- Seals one side of a double-acting air piston against its barrel.
- Datum: the groove's inner wall, z = 0, with z toward the pressure.
- Groove: 40 mm floor diameter, 3.7 mm wide. The wall at z = 0 is 49 mm across; the outer wall is only 43.4 mm.
- Barrel: 50 mm bore, anodised. At assembly the seal enters through a 20° lead-in, 51.46 mm at its mouth.
- Up to 12 bar, from the +z side only; up to 1 m/s.
- Greased once, dry air, -10 to +70 °C.
- 40,000 a year.

Pressure comes from one side, so I choose a U-cup: air spreads the lips, and friction stays low when pressure is low. The outer lip is set 0.4 mm into the barrel and the inner lip 0.5 mm into the groove's floor.

The heel is 49 mm across, flush with the wall behind it and 0.5 mm clear of the barrel, so only the lip rubs. The seal is 3.4 mm high, which leaves 0.3 mm in the groove for air to get behind the lips.

Fitting it means stretching a 39 mm inner lip over the 43.4 mm wall, about 11%, which TPU takes easily. The free outer lip measures 50.8 mm, so the lead-in gathers it without a tool. The shape is moulded complete, with its gate on the heel, away from the lips.

CAD program (CadQuery, mm):

```python
"""Piston seal. A U-cup with its heel on z = 0 and its lips up."""

import cadquery as cq

BORE = 50
CUP_GROOVE_D = 40
CUP_H, CUP_WEB, CUP_LIP_T, CUP_LIP_ROOT = 3.4, 1.3, 0.7, 1
LIP_SET = 0.4  # by which the running lip is drawn into the barrel; also the size of the bevel at its tip
SEAT_SET = 0.5  # by which the standing lip is drawn into the groove's floor
LIP_T, LIP_BEVEL = 0.9, 0.3  # the standing lip's thickness at its tip, and how far below it the running lip ends
CUP_ROOT_R = 0.3
HEEL_GAP = 0.5  # between a seal's heel and the face that runs past it


def half_section(*points, rounded, radius):
    """A closed outline of (radius, z), to be revolved about Z, with some of its corners rounded."""
    sketch = cq.Sketch().polygon([*points, points[0]])
    for corner in rounded:
        sketch = sketch.reset().vertices(cq.selectors.NearestToPointSelector((*corner, 0))).fillet(radius)
    return sketch.reset()


seat, bore, top = CUP_GROOVE_D / 2, BORE / 2, CUP_H
heel, tip = bore - HEEL_GAP, top - LIP_BEVEL
root = [(heel - CUP_LIP_ROOT, CUP_WEB), (seat + CUP_LIP_ROOT, CUP_WEB)]
section = half_section((seat, 0), (heel, 0), (heel, CUP_WEB),
                       (bore + LIP_SET, tip - LIP_SET), (bore, tip), (bore - CUP_LIP_T, tip),  # running lip
                       *root, (seat - SEAT_SET + LIP_T, top), (seat - SEAT_SET, top), (seat, CUP_WEB),  # standing lip
                       rounded=root, radius=CUP_ROOT_R)

result = cq.Workplane("XZ").placeSketch(section).revolve(360, (0, 0, 0), (0, 1, 0))
```
